- Hollow link between the upright first joint and the level second joint of a palletizing arm. Their axes cross at right angles; datum: the crossing.
- First joint, 116 mm below: a 214 mm torque-sensor rim, twelve M8 on a 198 mm circle, a 6 mm dowel. The fixed foot's ledge lies 202 mm below, with a 214 mm neck rising 28 mm from it; keep a 3 mm gap to the ledge, which a lip seal on the ledge closes against this link's rim.
- Second joint, 188 mm to the side: a reducer with a 178 mm body and 214 mm flange, twelve M8 on 198 mm, a 6 mm dowel. Its motor reaches 151 mm inward.
- The first joint's inner screws are driven from inside.
- Peak torque: 2450 N m about either axis.
- An M5 earth point inside; cables pass through.
- Splashed. 120 a year.

The link is a bent pipe with two precise ends, which suits casting. At 120 a year a sand mould with a core costs far less than a die, so it is A356, machined only at the joints and the cover face.

The wall is 8 mm. In the closed part, 2450 N m gives 2450 x 1000 / (2 x π x 116² x 8) = 3.6 MPa. The outer bend is cut off flat and has an oval opening of 278 x 208 mm. Keys reach the first joint's screws through it, and the core leaves there. A 12 mm flange stiffens its edge and carries four M4 threads for a cover and a ledge for the earth screw.

Each M8 holds 2450 / (12 x 0.099) = 2.1 kN by friction, so the threads run 17 mm deep in the soft metal. At the second joint the bore centres the reducer; the dowel has a radial slot, so it only sets the angle. A skirt reaches down round the foot's neck.

CAD program (CadQuery, mm):

```python
"""Shoulder. The origin is where the two axes cross; +Y is up, and the second joint lies toward +X."""

import math
import cadquery as cq

SHOULDER_HEIGHT = 370
J1_SEAT = 196
J2_SEAT = 188
J1_RISE = 28  # the foot's neck rises this far above its ledge
SEAM = 3  # gap between two links, closed by the lip seal

# The joints' drive. z = 0 is the seat of the reducer's flange; the output looks up and the motor hangs below.
FLANGE_D = 214
CIRCLE = 198  # of the flange's screws, and of those in the torque sensor's rim
SCREW, SCREW_COUNT = 8, 12
DOWEL = 6
BODY_D = 178
OUT_Z = 42
SENSOR_T = 16
SENSOR_TOP = OUT_Z + SENSOR_T
RING_T = 27  # of the cast ring that the screws go into
THREAD = 17  # depth of their threads
DOWEL_PLAY, DOWEL_FLOAT = 0.03, 1  # a joint's dowel in its radial slot: across it and along it
DOWEL_GRIP = 8  # how far a joint's dowels reach into each of their two pieces
DOWEL_ANGLE = 180 + 180 / SCREW_COUNT  # a dowel stands half way between two screws
LEAD_IN = 0.5

# Rows: x, y of the inner edge; x, y of the outer edge; half the height.
ROWS = (
    (194, -119, 194, 119, 119),
    (170, -119, 116, 119, 119),
    (152, -119, 38, 120, 120),
    (140, -120, -40, 121, 121),
    (131, -120, -102, 122, 122),
    (124, -127, -126, 98, 124),
    (124, -137, -126, 35, 124),
    (124, -152, -125, -45, 124),
    (124, -178, -124, -125, 124),
    (124, -205, -124, -205, 124),
)
WALL = 8
J1_RADIUS, J2_RADIUS = 124, 119  # of the skin at the mouths

# The cover's plane looks out of the bend at an angle.
HATCH_ANGLE, HATCH_OUT, HATCH_MIDDLE = 131, 18, -3
HATCH_LONG, HATCH_WIDE = 139, 104  # half axes of the opening
RIM_T, EAR_R = 12, 8  # flange round a cover's opening
LEDGE_OUT, LEDGE_SCREW, EARTH_LEDGE = 17, 8, 18  # from the opening's edge to a ledge's end and to its screw; the ledge's width
CORNER_R = 4  # where the ears and the ledge meet the oval
EAR_X, EAR_Y = round(HATCH_LONG * 0.7), round(HATCH_WIDE * 0.7)
EARS = [(EAR_X, EAR_Y), (-EAR_X, EAR_Y), (-EAR_X, -EAR_Y), (EAR_X, -EAR_Y)]

PITCH = {4: 0.7, 5: 0.8, 8: 1.25}
CORE = {4: 3.3, 5: 4.2, 8: 6.8}

J1 = cq.Plane(origin=(0, J1_SEAT - SHOULDER_HEIGHT, 0), xDir=(0, 0, 1), normal=(0, 1, 0))
J2 = cq.Plane(origin=(J2_SEAT, 0, 0), xDir=(0, 0, 1), normal=(1, 0, 0))
way = cq.Vector(math.cos(math.radians(HATCH_ANGLE)), math.sin(math.radians(HATCH_ANGLE)), 0)
along = cq.Vector(0, 0, 1).cross(way)
HATCH = cq.Plane(origin=way * HATCH_OUT + along * HATCH_MIDDLE, xDir=along, normal=way)


def revolved(plane, *profile):
    """A body of revolution about the plane's z, from (radius, z) corners."""
    turned = cq.Workplane("XZ").polyline(profile).close().revolve(360, (0, 0), (0, 1))
    return cq.Workplane(obj=turned.val().moved(cq.Location(plane)))


def broken(r, z, dr, dz, c=LEAD_IN):
    """A chamfered corner of a profile: first the point on the face, then the one on the diameter."""
    return (r + dr * c, z), (r, z + dz * c)


def tapped(body, places, m, depth):
    """Cuts a blind thread downward at the places; the drill goes two pitches deeper."""
    thread = places.circle(m / 2).extrude(-depth)
    drill = places.circle(CORE[m] / 2).extrude(-depth - 2 * PITCH[m])
    return body.cut(thread).cut(drill)


def stations(rows, wall):
    """Sections along the smooth curve that the rows steer, moved in by the wall: inner edge, outer edge, half height."""
    rows = [[2 * a - b for a, b in zip(rows[0], rows[1])], *rows, [2 * a - b for a, b in zip(rows[-1], rows[-2])]]
    out = []
    for k, t in [(k, i / 3) for k in range(len(rows) - 3) for i in range(3)] + [(len(rows) - 4, 1)]:
        mix = ((1 - t) ** 3 / 6, (3 * t**3 - 6 * t**2 + 4) / 6, (-3 * t**3 + 3 * t**2 + 3 * t + 1) / 6, t**3 / 6)
        rate = (-((1 - t) ** 2) / 2, 1.5 * t**2 - 2 * t, -1.5 * t**2 + t + 0.5, t**2 / 2)
        at, way = ([sum(w * row[i] for w, row in zip(weights, rows[k : k + 4])) for i in range(5)] for weights in (mix, rate))
        inner = cq.Vector(at[0], at[1], 0) + cq.Vector(way[1], -way[0], 0).normalized() * wall
        outer = cq.Vector(at[2], at[3], 0) - cq.Vector(way[3], -way[2], 0).normalized() * wall
        out.append((inner, outer, at[4] - wall))
    return out


def skin(wall=0):
    """The link's outer body, or what lies a wall further in: one loft through ovals."""
    sections = []
    for inner, outer, high in stations(ROWS, wall):
        halves = []
        for side, step in ((1, 1), (-1, 2)):
            across, up = (inner - outer) * (side / 2), cq.Vector(0, 0, high * side)
            points = [
                (inner + outer) * 0.5 + across * math.cos(k * math.pi / 8) + up * math.sin(k * math.pi / 8)
                for k in range(9)
            ]
            tangents = [up * (math.pi / 8 / step), up * (-math.pi / 8 / step)]
            halves.append(
                cq.Edge.makeSpline(points, tangents, parameters=[float(k * step) for k in range(9)], scale=False)
            )
        sections.append(cq.Wire.assembleEdges(halves))
    return cq.Workplane(obj=cq.Solid.makeLoft(sections))


def beyond(start=0, deep=200):
    """All of the bend that lies outside the cover's plane."""
    return (
        cq.Workplane(HATCH)
        .workplane(offset=start)
        .box(2 * HATCH_LONG + 160, 2 * HATCH_WIDE + 160, deep, centered=(True, True, False))
    )


def on_oval(angle):
    """The point of the opening's oval at an angle."""
    a = math.radians(angle)
    return cq.Vector(HATCH_LONG * math.cos(a), HATCH_WIDE * math.sin(a), 0)


def rounding(gap, near, far):
    """The angle at which a corner's rounding touches the oval, and the rounding's centre, where the gap closes."""
    for _ in range(50):
        angle = (near + far) / 2
        p = on_oval(angle)
        centre = p - cq.Vector(p.x / HATCH_LONG**2, p.y / HATCH_WIDE**2, 0).normalized() * CORNER_R
        if gap(centre) < 0:
            near = angle
        else:
            far = angle
    return angle, centre


def past_ear(outline, at, x, y):
    """Takes the outline along the oval and round an ear; also gives the angle reached."""
    ear = cq.Vector(x, y, 0)
    middle = math.degrees(math.atan2(y / HATCH_WIDE, x / HATCH_LONG)) % 360

    def gap(centre):
        return (centre - ear).Length - EAR_R - CORNER_R

    start, c0 = rounding(gap, middle, middle - 15)
    end, c1 = rounding(gap, middle, middle + 15)
    outline = (
        outline.ellipseArc(HATCH_LONG, HATCH_WIDE, at, start)
        .tangentArcPoint(ear + (c0 - ear).normalized() * EAR_R, relative=False)
        .tangentArcPoint(ear + (c1 - ear).normalized() * EAR_R, relative=False)
        .tangentArcPoint(on_oval(end), relative=False)
    )
    return outline, end


def past_ledge(outline, at):
    """Takes the outline along the oval and round the earth screw's ledge; also gives the angle reached."""
    side, low = EARTH_LEDGE / 2, HATCH_WIDE - LEDGE_OUT
    start, c = rounding(lambda centre: centre.x - side - CORNER_R, 90, 75)
    end = 180 - start
    outline = (
        outline.ellipseArc(HATCH_LONG, HATCH_WIDE, at, start)
        .tangentArcPoint((side, c.y), relative=False)
        .lineTo(side, low + EAR_R)
        .tangentArcPoint((side - EAR_R, low), relative=False)
        .lineTo(EAR_R - side, low)
        .tangentArcPoint((-side, low + EAR_R), relative=False)
        .lineTo(-side, c.y)
        .tangentArcPoint(on_oval(end), relative=False)
    )
    return outline, end


def opening(z0, z1):
    """The oval under the cover, less the four ears for its screws and the ledge for the earth screw."""
    outline, at = cq.Workplane(HATCH).workplane(offset=z0).moveTo(HATCH_LONG, 0), 0
    outline, at = past_ear(outline, at, *EARS[0])
    outline, at = past_ledge(outline, at)
    for ear in EARS[1:]:
        outline, at = past_ear(outline, at, *ear)
    return outline.ellipseArc(HATCH_LONG, HATCH_WIDE, at, 360).close().extrude(z1 - z0)


# The metal that is cast round the mouths, inside the skin
j1_block = cq.Workplane(J1).workplane(offset=-J1_RISE - 9).circle(J1_RADIUS + 6).extrude(J1_RISE + 9 + SENSOR_TOP + RING_T)
j2_block = cq.Workplane(J2).workplane(offset=-RING_T).circle(J2_RADIUS + 6).extrude(RING_T + 12)

# The hollow that the core leaves, without its ways out
hollow = skin(WALL).cut(j1_block).cut(j2_block).cut(beyond(-RIM_T))
room = cq.Workplane(obj=max(hollow.solids().vals(), key=lambda s: s.Volume()))

body = skin().cut(room).cut(beyond())

# The cover's opening and its screws
body = body.cut(opening(-RIM_T - 0.5, 1))
body = tapped(body, cq.Workplane(HATCH).pushPoints(EARS), 4, 8.5)
body = tapped(body, cq.Workplane(HATCH).pushPoints([(0, HATCH_WIDE - LEDGE_SCREW)]), 5, 8.5)

# J1: a skirt over the reducer's output
rim, skirt, far = SEAM - J1_RISE, FLANGE_D / 2 + 1, SENSOR_TOP + RING_T + 0.5
body = body.cut(
    revolved(
        J1,
        (0, rim - 15),
        (J1_RADIUS + 12, rim - 15),
        (J1_RADIUS + 12, rim),
        *broken(skirt, rim, 1, 1),
        (skirt, OUT_Z + 2),
        (FLANGE_D / 2, OUT_Z + 3),
        (FLANGE_D / 2, SENSOR_TOP),
        (BODY_D / 2, SENSOR_TOP),
        (BODY_D / 2, far),
        (0, far),
    )
)
j1_face = cq.Plane(origin=(0, J1_SEAT - SHOULDER_HEIGHT + SENSOR_TOP, 0), xDir=(0, 0, 1), normal=(0, -1, 0))
body = tapped(body, cq.Workplane(j1_face).polarArray(CIRCLE / 2, 0, 360, SCREW_COUNT), SCREW, THREAD)
body = body.cut(
    cq.Workplane(j1_face)
    .polarArray(CIRCLE / 2, -DOWEL_ANGLE, 360, 1)
    .circle(DOWEL / 2)
    .extrude(-DOWEL_GRIP - 1.5)
)

# J2: the reducer's seat
body = body.cut(
    revolved(
        J2,
        (0, 15),
        (J2_RADIUS + 12, 15),
        (J2_RADIUS + 12, 0),
        *broken(BODY_D / 2, 0, 1, -1, 1),
        (BODY_D / 2, -RING_T - 0.5),
        (0, -RING_T - 0.5),
    )
)
body = tapped(body, cq.Workplane(J2).polarArray(CIRCLE / 2, 0, 360, SCREW_COUNT), SCREW, THREAD)
# A radial slot. The pilot centres the joint; its dowel only clocks it.
body = body.cut(
    cq.Workplane(J2)
    .polarArray(CIRCLE / 2, DOWEL_ANGLE, 360, 1)
    .slot2D(DOWEL_FLOAT + DOWEL + DOWEL_PLAY, DOWEL + DOWEL_PLAY)
    .extrude(-DOWEL_GRIP - 0.5)
)

result = body
```
